A hub motor turns round this fixed axle, which carries one drive wheel of an indoor robot. Positions are along the axis from the wheel's middle plane, outward positive, in mm.

- Carrier: −83 to −51, an open slot 16.2 wide with a flat floor; a flat plate clamps from above, 12 from the floor.
- Brake: −51 to −29.5, with a 16.3 hole.
- Bearing 6003: −23 to −13, inner ring 22.8 outside; it fixes the wheel endways.
- Stator: −3 to 7.5, bore 20, pressed on.
- Bearing 6002: 9 to 18, with a wave washer in a 0.6 gap behind it. Both inner rings slide on.
- Eleven thin leads start between the 6003 and the stator and leave at the carrier's end through a bush for an 8 mm bore.
- An M6 guide rod is screwed to the outer tip during assembly.
- Loads: 560 N upward at +2; motor torque 15 N m.
- 6,000 a year.

Everything threads on from one end or the other, so the diameters step up toward a 22 mm collar between −13 and −3. The 6003 stops against one side of it and the stator against the other. At 22 mm it touches only the bearing's inner ring.

The axle is turned from C45 and its seats are ground. The journals are 0.01 mm under the bearings' bores, so the rings slide; the stator's seat is 20.04 mm, for a press fit.

Two milled flats, 12 mm apart and 32 mm long, pass the torque to the carrier, and their shoulder sets the depth. This is the weakest place: with the 8 mm bore its section modulus is 277 mm³, so 560 × 53 / 277 = 107 MPa, well under the steel's yield.

The bore stops 5 mm inboard of the middle plane. A slot 12 mm long and 8 mm wide opens it to one side, so the leads sweep out in a curve. Tumbling rounds its edges. The tip has an M6 thread 10 mm deep.

The model, in build123d:

```python
"""Axle."""

from math import radians, tan
from build123d import *

TRACK = 370
MANDREL_THREAD_L = 10
BEARINGS = {"6002": (15, 32, 9, 20.4), "6003": (17, 35, 10, 22.8)}  # ISO 15: bore, outside, width, inner ring
JOURNALS = {number: sizes[0] - 0.01 for number, sizes in BEARINGS.items()}  # ISO 286 g6: the inner rings stand still, and slide on
OUTER_BEARING_Z = 9
INNER_BEARING_Z = -23
WAVE_GAP = 0.6
STATOR_Z = (-3, 7.5)
GUIDE_X = 118
SLIDER = (32, 120)
SLIDER_IN = GUIDE_X - SLIDER[0] / 2
AXLE_D, AXLE_FLATS, AXLE_BORE, AXLE_END, FLAT_L, STATOR_SEAT, LEAD_SLOT = 16, 12, 8, SLIDER_IN - TRACK / 2, SLIDER[0], 20, (-15, -3)  # the flats' shoulder seats on the carrier


def slope(angle):
    return tan(radians(angle))


def outline(points, plane=Plane.XZ, radius=0):
    with BuildSketch(plane) as sketch:
        with BuildLine():
            Polyline(*points, close=True)
        make_face()
        if radius:
            fillet(sketch.vertices(), radius)
    return sketch.sketch


def rod(at, along, d, length, taper=0):
    """A round boss or hole from a point; it widens by the taper, in degrees a side."""
    plane = Plane(at, z_dir=along)
    return Solid.make_cone(d / 2, d / 2 + length * slope(taper), length, plane) if taper else Solid.make_cylinder(d / 2, length, plane)


def block(x, y, z):
    return Solid.make_box(x[1] - x[0], y[1] - y[0], z[1] - z[0], Plane((x[0], y[0], z[0])))


def cut(tools):
    add(tools, mode=Mode.SUBTRACT)


Z = (0, 0, 1)
NZ = (0, 0, -1)


def broken(rows):
    """The closed profile through rows, as radius and z, with its corners broken."""
    points, out = [Vector(row[0] / 2, row[1]) for row in rows], []
    for k, (row, p) in enumerate(zip(rows, points)):
        out += [p + (q - p).normalized() * row[2] for q in (points[k - 1], points[(k + 1) % len(rows)])] if len(row) > 2 else [p]
    return [(p.X, p.Y) for p in out]


def turned(rows):
    with BuildPart() as part:
        revolve(outline(broken(rows)), Axis.Z)
    return part.part


COARSE = {3: 0.5, 4: 0.7, 5: 0.8, 6: 1}  # ISO 261


def blind_thread(at, along, size, depth):
    return [rod(at, along, size, depth), rod(at, along, size - COARSE[size], depth + 3 * COARSE[size])]


def axle_rows():
    """The 6003 is located by the collar; the 6002 floats on its wave washer."""
    inner, outer, seat = JOURNALS["6003"], JOURNALS["6002"], STATOR_SEAT + 0.04
    shoulder, step, tip = INNER_BEARING_Z + BEARINGS["6003"][2], OUTER_BEARING_Z - WAVE_GAP, OUTER_BEARING_Z + BEARINGS["6002"][2]
    return [(0, AXLE_END), (AXLE_D, AXLE_END, 0.5), (AXLE_D, INNER_BEARING_Z - 5), (inner, INNER_BEARING_Z - 4), (inner, shoulder), (22, shoulder), (22, STATOR_Z[0]),
            (seat, STATOR_Z[0]), (seat, step, 0.5), (outer, step), (outer, tip, 0.5), (0, tip)]


AXLE_BORE_L = LEAD_SLOT[1] - 2 - AXLE_END

with BuildPart() as axle:
    add(turned(axle_rows()))
    cut([rod((0, 0, AXLE_END), Z, AXLE_BORE, AXLE_BORE_L), rod((0, 0, AXLE_END + AXLE_BORE_L), Z, AXLE_BORE, 1.4, -70)])
    cut(blind_thread((0, 0, axle_rows()[-1][1]), NZ, 6, MANDREL_THREAD_L))
    with BuildSketch(Plane.YZ):  # the leads sweep out through this slot
        with Locations((0, sum(LEAD_SLOT) / 2)):
            SlotOverall(LEAD_SLOT[1] - LEAD_SLOT[0], AXLE_BORE, rotation=90)
    extrude(amount=AXLE_D, mode=Mode.SUBTRACT)
    cut([block(sorted((s * AXLE_FLATS / 2, s * 10)), (-10, 10), (AXLE_END, AXLE_END + FLAT_L)) for s in (-1, 1)])

result = axle.part
```
